A shaft carries the flange drive along a robot's forearm, from a gear at the rear to a gear at the front. The datum is the outer face of the rear bearing. Two 10 × 19 × 5 mm ball bearings lie at 0 to 5 and 136 to 141 mm. Outside each sits a gear 18 mm long with a 9 mm bore, a 3 × 3 × 8 mm key and an M3 end screw. Lip seals for a 12 mm shaft run at 6 to 9 and 131 to 134 mm. Between them the shaft passes a motor whose flat side is 6.9 mm from the shaft's axis. Peak torque is 1.9 N m, at up to 6,000 rpm. Each end runs in lubricant, the middle dry. Yearly number: 3,000.

Two seals need a hard, smooth 12 mm track, and ready-made hardened and ground shafting has one. I keep that skin along the middle and turn only the ends. At 12 mm the shaft also clears the motor by 0.9 mm.

Each end steps to 10 mm for the bearing and 9 mm for the gear. The 10 mm seats are 4.5 mm long, 0.5 mm shorter than the bearing. The gear therefore presses on the inner ring, and one end screw clamps gear and bearing against the 12 mm shoulder. The shaft ends 0.5 mm inside each gear for the same reason. It is 176 mm long.

The keyseats are 1.8 mm deep and 12 mm long. Counting only the 7.2 mm left beside them, the shear stress is 16 × 1,900 / (π × 7.2³) = 26 MPa. Each end has an M3 thread 9 mm deep.

The part in CadQuery (millimetres):

```python
"""J6 drive shaft, which turns the flange. Z runs forward, and the datum, the rear bearing's outer face, lies at z = 369."""

import math
import cadquery as cq

EDGE = 0.4  # chamfer on turned edges
DRILL_POINT = 140
PITCH = {3: 0.5}
KEYS = {9: (3, 1.8, 1.4, 8)}  # DIN 6885 by shaft: width, depth in the shaft, depth in the hub, length


def tapped(d, depth):
    """The cutter of a tapped hole, with its mouth at z = 0 and the metal below."""
    drill, drill_depth = d - PITCH[d], depth + 2 * PITCH[d]
    point = drill / 2 / math.tan(math.radians(DRILL_POINT / 2))
    return (
        cq.Workplane("XZ")
        .polyline([(0, 0), (d / 2, 0), (d / 2, -depth), (drill / 2, -depth), (drill / 2, -drill_depth), (0, -drill_depth - point)])
        .close()
        .revolve(360, (0, 0, 0), (0, 1, 0))
    )


def keyseat(shaft, start, toward=1):
    """A key's seat, closed at both ends, from start toward the shaft's end; it is longer than the key by the key's width and 1 mm."""
    width, deep, _, length = KEYS[shaft]
    seat = length + width + 1
    return (
        cq.Workplane("YZ", origin=(shaft / 2 - deep, 0, start + toward * seat / 2))
        .slot2D(seat, width, 90)
        .extrude(deep + 0.5)
    )


SMALL_SHAFT = 9
KEY_GAP = 0.2  # between a key and the bearing behind it
BEARING_BORE, BEARING_WIDTH = 10, 5
SEAL_BORE = 12
GEAR_WIDE = 9
GEAR_HUB = 9
HOUSING_START = 510
MIDDLE_WALL = 369
LONG_SHAFT_ENDS = (MIDDLE_WALL - GEAR_HUB - GEAR_WIDE + 0.5, HOUSING_START + GEAR_HUB + GEAR_WIDE - 0.5)

section = [
    (0, LONG_SHAFT_ENDS[0]),
    (SMALL_SHAFT / 2, LONG_SHAFT_ENDS[0]),
    (SMALL_SHAFT / 2, MIDDLE_WALL + 0.5),
    (BEARING_BORE / 2, MIDDLE_WALL + 0.5),
    (BEARING_BORE / 2, MIDDLE_WALL + BEARING_WIDTH),
    (SEAL_BORE / 2, MIDDLE_WALL + BEARING_WIDTH),
    (SEAL_BORE / 2, HOUSING_START - BEARING_WIDTH),
    (BEARING_BORE / 2, HOUSING_START - BEARING_WIDTH),
    (BEARING_BORE / 2, HOUSING_START - 0.5),
    (SMALL_SHAFT / 2, HOUSING_START - 0.5),
    (SMALL_SHAFT / 2, LONG_SHAFT_ENDS[1]),
    (0, LONG_SHAFT_ENDS[1]),
]

part = cq.Workplane("XZ").polyline(section).close().revolve(360, (0, 0, 0), (0, 1, 0))
part = part.faces("<Z or >Z").edges().chamfer(EDGE)
part = part.edges("%CIRCLE").edges(cq.selectors.RadiusNthSelector(-1)).chamfer(EDGE)

part = part.cut(keyseat(SMALL_SHAFT, MIDDLE_WALL - KEY_GAP, -1)).cut(keyseat(SMALL_SHAFT, HOUSING_START + KEY_GAP))

thread = tapped(3, 9)
part = part.cut(thread.rotate((0, 0, 0), (1, 0, 0), 180).translate((0, 0, LONG_SHAFT_ENDS[0])))
part = part.cut(thread.translate((0, 0, LONG_SHAFT_ENDS[1])))

result = part
```
